The motor's pinion in our toy gearbox has module 0.5 teeth, so its distance from the first gear must be held closely. The motor's seat in the case is too loose for that. We need a part that ties the motor's nose to the first gear's post.

Datum: motor axis on the motor's front face, z out of the motor, mm.
- Nose: Ø6.0, 1.6 high.
- First gear's post: at x 1.91, y −9.82 (10.0 away), Ø4.48 at its foot, tapering 1° a side.
- Another post: at x 13.16, y 2.68, Ø4.69 at its foot, same taper. It may be used as well.
- Above: the pinion starts at z 2.0, the first gear at z 2.5. The cover comes down round the nose to z 1.6 and can hold the part there.

The pinion pushes sideways with up to 2.7 N. Posts and case are acetal. 100,000 a year.

One moulded piece with all its bores made by pins in the same mould half holds the 10 mm distance better than a chain of separate fits. So this is a flat plate with three closed bores, injection moulded in acetal.

It is 1.6 mm thick, level with the nose. The cover can hold it down, and the pinion clears it by 0.4 mm.

The nose bore is 6.04 mm, just free. The bore for the first post is 4.41 mm, 0.07 mm less than the post's foot. With the lead-in and the post's taper it is 0.06 mm tight at 0.3 mm above the foot and 0.01 mm at the plate's top, so the plate is pressed on and takes its position from that post alone. The third bore has 0.2 mm of play and only stops the plate turning. Being loose, it can't fight the other two, and what little turn it allows moves the motor round the first post and leaves the distance as it is.

The outline is a band drawn round the bores, 6 mm in radius at the nose and 3.8 mm at the posts. Each bore has a small lead-in.

The model, in OpenSCAD:

```openscad
// Motor plate. Holds the motor's nose in a closed bore. It is pressed on the first idler's post, and the third idler's keeps it from turning.
//
// The origin is on the gearbox's output shaft, level with the motor's front face; the motor's axis is at x -7.66, y -16.64.

$fn = 96;
eps = 0.01;

PLAY = 0.1;
STAGES = [[0.5, 8, 32], [0.5, 9, 36], [0.5, 10, 40], [0.6, 10, 40]];  // module, pinion, wheel; from the motor out
STAGE_ANGLES = [-79, 0, 90, 111.5];  // the way from each pinion to its wheel
WHEEL_Z = [[2.5, 5], [5.5, 8], [8.5, 11.5], [12, 17]];
POST_D = 4.4;
END_PLAY = 0.3;
MOTOR_NOSE = [6, 1.6];  // diameter, length
MOTOR_PLATE_R = 6;
MOTOR_PLATE_EYE = 3.8;
SNUG = 0.04;
CENTRES = [for (s = STAGES) s[0] * (s[1] + s[2]) / 2];

function axis(n) =
    n == len(STAGES) ? [0, 0]
    : axis(n + 1) - CENTRES[n] * [cos(STAGE_ANGLES[n]), sin(STAGE_ANGLES[n])];

AXES = [for (n = [0 : len(STAGES)]) axis(n)];  // motor, three idlers, shaft

POST_FEET = [for (stage = [0 : 2]) POST_D + 2 * (WHEEL_Z[stage][0] - END_PLAY / 2) * tan(1)];
PLATE_BORES = [
    [AXES[0], MOTOR_NOSE[0] + SNUG],
    [AXES[1], POST_FEET[0] - 0.07],
    [AXES[3], POST_FEET[2] + 2 * PLAY]
];

// A band drawn tight round circles [centre, radius]; with an angle it narrows as it goes up.
module band(rounds, depth, angle = 0) {
    hull()
        for (r = rounds)
            translate(r[0])
                cylinder(h = depth, r1 = r[1], r2 = r[1] - depth * tan(angle));
}

// A through bore with a 45 degree lead-in at the bottom.
module bore(d, depth) {
    translate([0, 0, -eps])
        cylinder(h = depth + 2 * eps, d = d);
    translate([0, 0, -eps])
        cylinder(h = 0.4 + eps, r1 = d / 2 + 0.3 + eps, r2 = d / 2 - 0.1);
}

difference() {
    band([
        [AXES[0], MOTOR_PLATE_R],
        [AXES[1], MOTOR_PLATE_EYE],
        [AXES[3], MOTOR_PLATE_EYE]
    ], MOTOR_NOSE[1], 2);
    for (b = PLATE_BORES)
        translate(b[0])
            bore(b[1], MOTOR_NOSE[1]);
}
```
